- Job: keep a rack in mesh with its pinion while an air cylinder drives it up and down to swing a clamp bar.
- Datum: pinion axis at the outer face of the cheek that carries it; x outward, y to the rear, z up.
- Rack: steel, 12 mm wide, from x 14 to x 26, with its back at y 24 and its tooth tips at y 12. It spans z -40 to 17 at the bottom of its stroke and z -15 to 42 at the top.
- Pinion: module 1, 20° pressure angle, 14 mm tip radius.
- Cheek: aluminium, 17 mm thick, reaching to y 57 and z 24; it can be drilled.
- Load: the cylinder pushes with 482 N at about 40 mm/s, some hundred times an hour. Its rod is fixed to the rack's foot and runs at y -3, in a bush at z -75.
- Room: a flat cap on the cheek ends at y 17.
- Greased seldom; copper dust about.
- 150 a year.

Tooth pressure pushes the rack away from the pinion with 482 x tan 20° = 175 N. The cylinder also pushes 16 mm in front of the pitch line, which tips the rack's top to the rear with 482 x 16 = 7,700 N mm. If the top 10 mm of the contact bears, its middle is 87 mm above the rod's bush and gets (175 x 75 + 7,700) / 87 = 240 N. The guide must take that on the rack's back and also keep the rack from wandering sideways.

I mill a block with a channel from CuSn12, which runs against steel with little grease. The contact is at least 12 x 28 mm, but the tipping loads its upper end most. On the top 10 mm alone the pressure is 240 / (12 x 10) = 2 N/mm², which is still low for this bronze, so wear will be slow.

The channel is 12.1 mm wide, with 0.05 mm of play on each side and behind. It holds only the rear 6 mm of the rack, so the block starts at y 18, 4 mm clear of the pinion's tips. It spans z -11 to 21 and so lies behind the mesh at both ends of the stroke.

Two M5 screws pass crosswise through the full 31 mm into the cheek. They run behind the channel with 4 mm of bronze between.

The part in OpenSCAD (millimetres):

```openscad
// Rack guide.

$fn = 96;

eps = 0.01;

CLEARANCE = 5.5;  // for M5
PLAY = 0.05;
CHEEK_X = [388, 405];
RACK_X = [-431, -419];
RACK_BACK = 305;
RACK_GUIDE_Y = [299, 319];
RACK_GUIDE_Z = [840, 872];
RACK_GUIDE_GRIP = 31;  // what the screws clamp
RACK_GUIDE_SCREWS = [for (z = [846, 866]) [-CHEEK_X[1], 312, z]];

RACK_GUIDE_X = [-CHEEK_X[1] - RACK_GUIDE_GRIP, -CHEEK_X[1]];

function mid(span) = (span[0] + span[1]) / 2;
function size(span) = span[1] - span[0];
function inset(span, by) = [span[0] + by, span[1] - by];

module block(xs, ys, zs) {
    translate([xs[0], ys[0], zs[0]])
        cube([size(xs), size(ys), size(zs)]);
}

// Clearance through the grip, toward the screw's head at -x.
module screw_hole(d, grip) {
    rotate([0, -90, 0])
        translate([0, 0, -eps])
            cylinder(h = grip + 2 * eps, d = d);
}

module rack_guide() {
    difference() {
        block(RACK_GUIDE_X, RACK_GUIDE_Y, RACK_GUIDE_Z);
        block(inset(RACK_X, -PLAY), [RACK_GUIDE_Y[0] - eps, RACK_BACK + PLAY], inset(RACK_GUIDE_Z, -eps));
        for (at = RACK_GUIDE_SCREWS)
            translate(at)
                screw_hole(CLEARANCE, RACK_GUIDE_GRIP);
    }
}

// Drawn from the machine's sizes, the piece gets its origin in the middle of its underside.
datum = [mid(RACK_GUIDE_X), mid(RACK_GUIDE_Y), RACK_GUIDE_Z[0]];

translate(-datum)
    rack_guide();
```
